The controller of our indoor micro quadcopter is a bought board, 31 x 39 mm, without screw holes. It has to be fixed on a printed plastic deck whose flat is 19 mm wide and 39 mm long, centred under the board.

Along both long sides the board has solder holes with 1.7 mm rings. The nearest rows are 11.43 mm from the centreline, and wires leave them downwards, so keep them free for the soldering iron. Plugging in a USB cable pushes the board along its length with 20 N. Leave 1 to 2 mm between board and deck. We build 50 craft a year, one fixing each.

Double-sided foam tape fixes a board that has no holes, and it needs no clips over the crowded top side.

The pad is 18 x 38 mm, which leaves 0.5 mm of deck showing all round, so a slightly crooked pad still lies on the flat. Its long edges end 1.6 mm short of the solder rings.

The USB push loads the tape in shear: 20 / (18 x 38) = 0.03 MPa, spread over the whole face. The thickness is 1.5 mm, the middle of the gap allowed. The shape is a plain rectangle with 0.5 mm corners, cut from sheet tape.

The model, in FreeCAD:

```python
"""Board pad."""

import FreeCAD as App
import Part
from FreeCAD import Vector

BOARD_PAD_W, BOARD_PAD_L, BOARD_PAD_T = 18, 38, 1.5
PAD_CORNER_R = 0.5

pad = Part.makeBox(BOARD_PAD_W, BOARD_PAD_L, BOARD_PAD_T,
                   Vector(-BOARD_PAD_W / 2, -BOARD_PAD_L / 2, 0))
corners = [e for e in pad.Edges if e.BoundBox.ZLength > BOARD_PAD_T / 2]
pad = pad.makeFillet(PAD_CORNER_R, corners)

result = pad
Part.show(result)
```
